A hinged plastic front must be held shut, and freed with one finger; it should click shut by itself. Measure from the pivot axis, x toward the user, y up. The front offers two 3.5 mm pivots, square behind, reaching from 7 to 12.3 mm either side of the middle, in a window 24.6 mm wide from y −32.5 to 6.2. Its face is at x 5.5. Below is a fixed shelf at y −22, running from x 3.5, where the back of the latch's face can rest on its end, to x −15.3, and a rib with its top at y −7.5 that may serve as a stop. The frame's keeper is a bar with its rear face at x −12.35 and lower edge at y −0.7; behind it is an eye 13.5 mm wide and 3.1 mm deep. A squeezed filter pushes the front outward steadily. Indoors, −30 to +55 °C. Make 60,000 a year, without separate springs.

With no separate spring allowed, the material has to be one: acetal, injection moulded. The latch is a bell crank. Lifting the lip, 31 mm below the pivot, lowers a hook out of the keeper.

All features are profiles across the width, so the mould parts in the middle and pulls along the pivot. The face is 24 mm wide; hook and spring are 12 mm, so that the hook's arm passes between the pivots.

The hook bites 1.8 mm, with its catch almost level with the pivot, so the filter's push can barely turn it. A ramp on its nose ducks it under the bar on closing. At 14° its arm meets the rib, with the hook clear.

The leaf is 0.97 mm thick at its root (1.05 mm measured upright) and about 19.6 mm long. Bent about 4.3 mm at full lift, it strains 1.5 × 0.97 × 4.3 / 19.6² = 1.6%, which acetal stands for short pulls. It starts 0.8 mm preloaded on the shelf, so the latch doesn't rattle. A barbed finger snaps behind the pivots' square backs.

The model, in OpenSCAD:

```openscad
// Latch. A bell crank, drawn about its pivot with x toward the user and y up: lifting the lip lowers the hook.

$fn = 96;
eps = 0.01;

WALL = 2;
DRAFT = 0.6;
PROUD = 25;
PRESS_Y = 138.4;
LATCH_W = 24;
LATCH_TOP = 150.5;
LATCH_LIP = 115;
PIVOT_Y = 146;
PIVOT_Z = 19.5;
PIVOT_D = 3.5;
LIFT = 14;
HOOK_W = 12;
HOOK_REACH = 12.5;
HOOK_Y = 145.3;
HOOK_BITE = 1.8;
SHELF_Y = 124;
LEAF_T = 1.05;
LEAF_REACH = 14;
LEAF_DROP = 8;
PRELOAD = 0.8;
LEAF_FILLET = 0.6;
TOP_FILLET = 1.1;

front = PROUD - PIVOT_Z;
top = LATCH_TOP - PIVOT_Y;
lip = LATCH_LIP - PIVOT_Y;
r = PIVOT_D / 2;
rear = front - WALL;
root = SHELF_Y - PIVOT_Y + LEAF_DROP;
foot = SHELF_Y - PIVOT_Y - PRELOAD;
hook = HOOK_Y - PIVOT_Y;
end = -HOOK_REACH - 2.8;
under = -r - 2.2;
finger = -4.6;
heel = (PRESS_Y - PIVOT_Y - end * sin(LIFT)) / cos(LIFT);

function unit(v) = v / norm(v);

// Height of the line through a and b at x.
function y_at(a, b, x) = a[1] + (b[1] - a[1]) * (x - a[0]) / (b[0] - a[0]);

// The arc that rounds corner b between a and c.
function fillet(a, b, c, radius) =
    let (u = unit(a - b), v = unit(c - b),
         half = acos(u * v) / 2,
         centre = b + unit(u + v) * radius / sin(half),
         start = b + u * radius / tan(half) - centre,
         from = atan2(start[1], start[0]),
         sweep = sign(cross(b - a, c - b)) * (180 - 2 * half),
         steps = ceil(abs(sweep) * $fn / 360))
    [for (i = [0 : steps]) centre + radius * [cos(from + sweep * i / steps), sin(from + sweep * i / steps)]];

// Inward normal of an edge of a clockwise outline.
function inward(a, b) = unit([b[1] - a[1], a[0] - b[0]]);

// A clockwise outline with every edge moved inward by d.
function inset(points, d) =
    let (n = len(points))
    [for (i = [0 : n - 1])
        let (m = inward(points[(i + n - 1) % n], points[i]),
             k = inward(points[i], points[(i + 1) % n]))
        points[i] + d * (m + k) / (1 + m * k)];

// The clockwise outline at z = 0, drawn up and down to the width, narrowing by the angle.
module drafted(points, width, angle = DRAFT) {
    n = len(points);
    h = width / 2;
    small = inset(points, h * tan(angle));
    polyhedron(
        points = concat(
            [for (p = small) [p[0], p[1], -h]],
            [for (p = points) [p[0], p[1], 0]],
            [for (p = small) [p[0], p[1], h]]),
        faces = concat(
            [[for (i = [n - 1 : -1 : 0]) i]],
            [[for (i = [0 : n - 1]) 2 * n + i]],
            [for (k = [0, n], i = [0 : n - 1]) [k + (i + 1) % n, k + n + (i + 1) % n, k + n + i]],
            [for (k = [0, n], i = [0 : n - 1]) [k + (i + 1) % n, k + n + i, k + i]]),
        convexity = 10);
}

badge = [
    [front, top], [front, lip + 6.5], [front - 1.5, lip + 4], [front, lip + 1], [front, lip], [front - 1.5, lip],
    [front - 3.3, lip + 3.7], [rear, lip + 6.8],
    // seat
    [rear, root + 3], [rear - 0.6, under], [-3.5, under], [-3.5, -r - 0.6], [-2, -r], [0, -r], [1, 0.9], [rear, 0.9],
    // snap finger
    [rear, r + 0.4], [-2, r + 0.9], [-2, r - 0.6], [-2.7, r - 0.6], [finger, r + 0.7], [finger, r + 2.3], [rear, r + 1.7],
    [rear, top]
];

// the spring, drawn free
leaf_low = [1 - LEAF_REACH, foot + 0.9];
leaf_high = [-LEAF_REACH - 0.8, foot + 0.25 + LEAF_T];
low_corner = [rear, y_at([rear + 1, root], leaf_low, rear)];
high_corner = [rear, y_at([rear + 1, root + LEAF_T], leaf_high, rear)];
leaf = concat(
    [[rear + 1.4, root + 2.5], [rear + 1.4, root - 2.5], [rear, root - 2.5]],
    fillet([rear, root - 2.5], low_corner, leaf_low, LEAF_FILLET),
    [leaf_low, [-LEAF_REACH, foot], [-LEAF_REACH - 0.8, foot + 0.3], leaf_high],
    fillet(leaf_high, high_corner, [rear, root + 2.5], LEAF_FILLET),
    [[rear, root + 2.5]]);

arm = [
    [rear + 1, under + 0.3], [end, heel], [end, hook - 1.3], [-HOOK_REACH - 0.4, hook + HOOK_BITE],
    [-HOOK_REACH, hook + HOOK_BITE], [-HOOK_REACH, hook - 0.7], [rear + 1, hook - 0.7]
];

// back of the finger recess
tail = [[rear - 0.5, lip + 4.7], [rear, lip + 3.2], [rear - 8.2, lip - 1.8], [rear - 9, lip - 0.5]];

// The pivot's seat, widening from the middle to both sides.
module pivot() {
    h = LATCH_W / 2 + eps;
    mid = r + 0.05;
    wide = mid + h * tan(DRAFT);
    rotate_extrude()
        polygon([[0, -h], [wide, -h], [mid, 0], [wide, h], [0, h]]);
}

// Rounds the upper corner of the badge at its +z side, along the snap finger too.
module top_rounding() {
    z = LATCH_W / 2 - TOP_FILLET;
    y = top - z * tan(DRAFT) - TOP_FILLET / cos(DRAFT);
    translate([front + eps, 0, 0])
        rotate([0, -90, 0])
            linear_extrude(front - finger + 2 * eps)
                translate([z, y])
                    difference() {
                        translate([TOP_FILLET * sin(DRAFT), 0])
                            square(2 * TOP_FILLET);
                        circle(TOP_FILLET);
                    }
}

module latch() {
    difference() {
        drafted(badge, LATCH_W);
        pivot();
        top_rounding();
        mirror([0, 0, 1]) top_rounding();
    }
    drafted(leaf, HOOK_W);
    drafted(arm, HOOK_W);
    drafted(tail, LATCH_W - 2);
}

latch();
```
